The fixed axle of a driven robot wheel. Positions are from the tyre's middle plane, plus towards the robot.
- Robot plate: up to 10 mm thick, hole for M14 x 1.5 with flats 10 mm apart. A 3 mm washer, its 14.2 mm hole with flats 10.2 mm apart, starts at +35; an 11.5 mm nut at 35 N m clamps the plate.
- Bearings, 15 mm bore, slid on by hand: +20 to +29 (fixed endways) and -18 to -11 (floating).
- Retaining rings, 1 mm, for a 15 mm shaft: from +29 and from -10.
- Stator hub: aluminium, 17 mm bore, -8.9 to +10, pushed on from the minus end; passes on 9 N m, hot.
- Sensor holder: 11.56 mm socket, glued on, -21.5 to -19.
- Lead: 6.4 mm, entering at the robot end in an 8 mm guard 14 mm deep. Ten cores leave sideways at +15, through a nylon grommet for a 7.8 mm hole, five at the far end.
- Load: 294 N up at 0, with 147 N sideways at 69.5 mm radius.
- 20,000 a year.

The plate sees 294 × 38 + 147 × 69.5 = 21.4 N m. Across the flats, at the thread's core, that is about 163 MPa, and the nut's pull adds 185 MPa. C45, quenched and tempered, yields near 430 MPa.

The piece is turned and drilled from both ends, because nearly every feature is round. Diameters step down from a 20 mm collar, so each neighbour slides on from its own end. The collar stops the hub at +10 and the fixed bearing at +20. It also leaves metal round the 7.8 mm side window for the cores.

Journals are 14.988 mm, for a sliding fit. The hub's seat is 17.025 mm, a light press. Heat eases that press, and a plain seat would slip, so a straight knurl, rolled on after turning, carries the torque. Its 90 ridges run from +1 to +9, stand 0.15 mm proud of the seat and cut into the hub as it is pushed on. At 9 N m their flanks, 108 mm2 in all, press on the aluminium with about 10 MPa. The plain seat below +1 centres the hub. The 7 mm bore runs right through and opens to 8 mm for the guard. A countersink at the blind end spares the five cores a sharp edge.

The part in build123d (millimetres):

```python
"""Axle."""

import functools
import math
from build123d import *

DRUM_Z = 31
COVER_LIP = 2
COVER_BEARING = (15, 32, 9, 20.4, 27, 4.8)  # 6002-2RS, clearance C3
COVER_BEARING_Z = DRUM_Z - COVER_LIP - COVER_BEARING[2]
JOURNAL_PLAY = 0.012  # ISO 286 g5: the inner rings stand still under their load, and slide on by hand
HUB_Z = (-8.9, 10)
TIP_Z = 69.5
SHOULDER_Z = 35
THREAD_D = 14
TIP_CHAMFER = 1.8
FLATS = 10  # their ends make most of the shoulder: 41 mm2, 310 MPa with the nut at 35 N m
MOUTH_D = 8
MOUTH_L = 14
BORE_D, FUNNEL = 7, 1  # right through, with a countersink at the blind end
COLLAR_D = 20
SEAT_D = 17
SEAT_PRESS = 0.025
KNURL_Z = (1, 9)  # a straight knurl, 0.6 pitch, that cuts into the stator's hub and carries the torque
KNURL_H, KNURL_RIDGES = 0.15, 90  # proud of the seat; the rolled grooves between the ridges are left off
STEP_Z = -9
JOURNAL_D = COVER_BEARING[0] - JOURNAL_PLAY
JOURNAL_END_Z = -19
PILOT_D = 11.5
AXLE_END_Z = -21.5
WINDOW_D, WINDOW_Z = 7.8, 15
CLIP_GROOVE_D = 14.3
CLIP_GROOVE_W = 1.1
CLIP_Z = COVER_BEARING_Z + COVER_BEARING[2]
LEAD_IN = 0.5


def tan(degrees):
    return math.tan(math.radians(degrees))


def outline(corners, plane=Plane.XZ):
    """A closed sketch through (r, z) corners; a third figure rounds that corner."""
    with BuildSketch(plane) as sketch:
        with BuildLine():
            Polyline([c[:2] for c in corners], close=True)
        make_face()
        for c in corners:
            if len(c) > 2:
                fillet(sketch.vertices().sort_by_distance((c[0], c[1], 0))[0], c[2])
    return sketch.sketch


def band(bore, outside, z0, z1, edge=0.0):
    """The section of a ring, its four edges chamfered."""
    with BuildSketch(Plane.XZ) as sketch:
        with Locations(((bore + outside) / 4, (z0 + z1) / 2)):
            Rectangle((outside - bore) / 2, z1 - z0)
        if edge:
            chamfer(sketch.vertices(), edge)
    return sketch.sketch


def axle_steps(stock=0.0):
    """The axle's outline from the collar to the tip and from the collar to the blind end, with stock on the ground seats."""
    journal, seat, pilot = JOURNAL_D / 2 + stock, (SEAT_D + SEAT_PRESS) / 2 + stock, PILOT_D / 2 + stock
    collar, thread = COLLAR_D / 2, THREAD_D / 2
    front = [(collar, COVER_BEARING_Z - 0.3), (collar - 0.3, COVER_BEARING_Z), (journal, COVER_BEARING_Z), (journal, SHOULDER_Z - 0.3), (journal - 0.1, SHOULDER_Z),
             (thread, SHOULDER_Z), (thread, TIP_Z - TIP_CHAMFER), (thread - TIP_CHAMFER, TIP_Z)]
    back = [(collar, HUB_Z[1]), (seat, HUB_Z[1]), (seat, STEP_Z + LEAD_IN), (seat - LEAD_IN, STEP_Z), (journal, STEP_Z), (journal, JOURNAL_END_Z + LEAD_IN), (journal - LEAD_IN, JOURNAL_END_Z),
            (pilot, JOURNAL_END_Z), (pilot, AXLE_END_Z + 0.3), (pilot - 0.3, AXLE_END_Z)]
    return front, back


@functools.cache
def make_axle():
    front, back = axle_steps()
    bore, mouth, window = BORE_D / 2, MOUTH_D / 2, WINDOW_D / 2
    inside = [(mouth + 0.3, TIP_Z), (mouth, TIP_Z - 0.3), (mouth, TIP_Z - MOUTH_L), (bore, TIP_Z - MOUTH_L - (mouth - bore) / tan(70)),
              (bore, AXLE_END_Z + FUNNEL), (bore + FUNNEL, AXLE_END_Z)]
    with BuildPart() as part:
        revolve(outline([*back[::-1], *front, *inside]), Axis.Z)
        for z in (CLIP_Z, STEP_Z - CLIP_GROOVE_W):
            revolve(band(CLIP_GROOVE_D, COLLAR_D, z, z + CLIP_GROOVE_W), Axis.Z, mode=Mode.SUBTRACT)
        with Locations((0, 0, SHOULDER_Z)), PolarLocations(FLATS / 2, 2):
            Box(THREAD_D, THREAD_D, TIP_Z, align=(Align.MIN, Align.CENTER, Align.MIN), mode=Mode.SUBTRACT)
        revolve(outline([(-window / tan(70), WINDOW_Z), (0, WINDOW_Z + window), (COLLAR_D, WINDOW_Z + window), (COLLAR_D, WINDOW_Z)]),  # window for the leads
                Axis((0, 0, WINDOW_Z), (1, 0, 0)), mode=Mode.SUBTRACT)
        with BuildSketch(Plane.XY.offset(KNURL_Z[0])):  # the knurl's ridges, their feet sunk into the seat
            with PolarLocations((SEAT_D + SEAT_PRESS) / 2, KNURL_RIDGES, start_angle=180 / KNURL_RIDGES):
                Polygon((KNURL_H, 0), (-KNURL_H / 2, 1.5 * KNURL_H), (-KNURL_H / 2, -1.5 * KNURL_H), align=None)
        extrude(amount=KNURL_Z[1] - KNURL_Z[0])
    return part.part


result = make_axle()
```
